A drawer box needs its front wall. The visible drawer front is screwed on ahead of it and must be adjustable by at least 2 mm in every direction after fitting.

Origin: middle of the wall's lower front edge. The box sides are 180 mm high, with inner faces 365.5 mm to either side. Each has a rebate at its front end, 6 deep and 15 long. The drawer floor is 18 mm thick, its underside 13 mm up, and its front edge ends 9.4 mm behind the origin. The visible front has 2.8 mm pilots at 300 mm to either side, 55.5 and 155.5 mm up, for 4 × 30 screws with 15 mm washer heads.

The drawer holds 9 kg and gets pulled and shut daily in a damp bathroom. We make 2,000 a year.

The sides' rebates set this wall at 15 mm thick and 743 mm long, so its ends sit 6 mm deep in both sides and the glue has two faces to hold. It is plywood, 180 mm high.

A groove in the rear face takes the floor. It is 6 deep and 18.4 high, which leaves 0.4 mm of play for the 18 mm board and 9 mm of wood in front. It runs the full length, so the cutter can enter and leave at the ends.

Adjustment comes from four 9 mm holes round the 4 mm screws: (9 − 4) / 2 = 2.5 mm each way. The 15 mm washer heads still cover the holes when a screw sits at the edge.

The groove and holes are all worked from the rear face, so the router needs one clamping.

CAD program (CadQuery, mm):

```python
"""Inner front."""

import cadquery as cq

WIDTH = 1600
HEIGHT = 390
BOARD = 18
FASCIA_H = 75
FINGER_GAP = 48
INNER_W = WIDTH - 2 * BOARD
BAY = (INNER_W - BOARD) / 2
FRONT_H = HEIGHT - FASCIA_H - FINGER_GAP
BOX_BOARD, FLOOR_T, GROOVE, PLAY = 15, BOARD, 6, 0.4
BOX_W = BAY - 12
BOX_H = 180
BOX_Z = 10
FLOOR_Z = 13
TENON_X = BOX_W / 2 - BOX_BOARD + GROOVE
FRONT_SCREWS = [(x, z) for x in (-300, 300) for z in (-50, 50)]
ADJUST_D = 9
FRONT_Z = FRONT_H / 2 - BOARD - BOX_Z

board = cq.Workplane("XY").box(2 * TENON_X, BOX_BOARD, BOX_H, centered=(True, False, False))

groove = (
    cq.Workplane("XY", origin=(0, BOX_BOARD - GROOVE, FLOOR_Z))
    .box(2 * TENON_X, GROOVE, FLOOR_T + PLAY, centered=(True, False, False))
)

holes = (
    cq.Workplane("XZ", origin=(0, 0, FRONT_Z))
    .pushPoints(FRONT_SCREWS)
    .circle(ADJUST_D / 2)
    .extrude(-BOX_BOARD)
)

result = board.cut(groove).cut(holes)
```
